A fan motor, 76 mm across, 42 long and 0.88 kg, lies in a half-open cradle on an air conditioner's back part, and this part closes the other half. From the middle of the motor's axis, its end noses, 32 mm across, carry flanged rubber rings, whose 41 mm necks are to be squeezed into 40 mm seats 25 mm to each side, and two 11 mm screw posts for 3.5 mm screws end level with the axis, 49 above and 49 below. The motor gives 0.14 Nm and gets warm, a drip tray rests on top of the part, and 200,000 are needed a year.

The rubber must be the only thing that touches the motor, or its hum would reach the casing. So the cover is a half shell with an inner radius of 41, 3 mm clear of the motor all round, and only its two end walls bear on the rings. Their half-round seats, 40 mm across, complete those of the cradle and squeeze the rubber by 0.5 mm on the radius.

The part is injection-moulded in flame-retardant ABS, because it encloses a warm electrical part. The shell is 2.5 mm thick and the end walls 1.9.

Two flat ears, 12 wide and 2.5 thick, have 3.8 mm holes for the screws and lie on the posts at the level of the axis. Everything opens toward that plane, so a plain two-part mould makes it.

The model, in CadQuery:

```python
"""Motor cover."""

import cadquery as cq

WALL, DRAFT = 2.5, 0.6
MOTOR_D = 76
CRADLE = 25
CRADLE_D = 40
MOTOR_EARS = 49


def drafted(width):
    """A block that has its sizes at y = 0 and narrows by the draft toward y = -50."""
    return cq.Workplane("XZ").rect(width, 120).extrude(50, taper=DRAFT)


def rod(length, d):
    return cq.Workplane("YZ").circle(d / 2).extrude(length / 2, both=True)


r = MOTOR_D / 2 + 3
ears = (
    cq.Workplane("XZ")
    .slot2D(2 * MOTOR_EARS + 12, 12, 90)
    .pushPoints([(0, -MOTOR_EARS), (0, MOTOR_EARS)])
    .circle(1.9)
    .extrude(WALL)
)
cover = (
    rod(60, 2 * (r + WALL))
    .intersect(drafted(2 * CRADLE + 2.2))
    .union(ears)
    .cut(rod(60, 2 * r).intersect(drafted(2 * CRADLE - 1.6)))
    .cut(rod(60, CRADLE_D))
)

result = cover
```
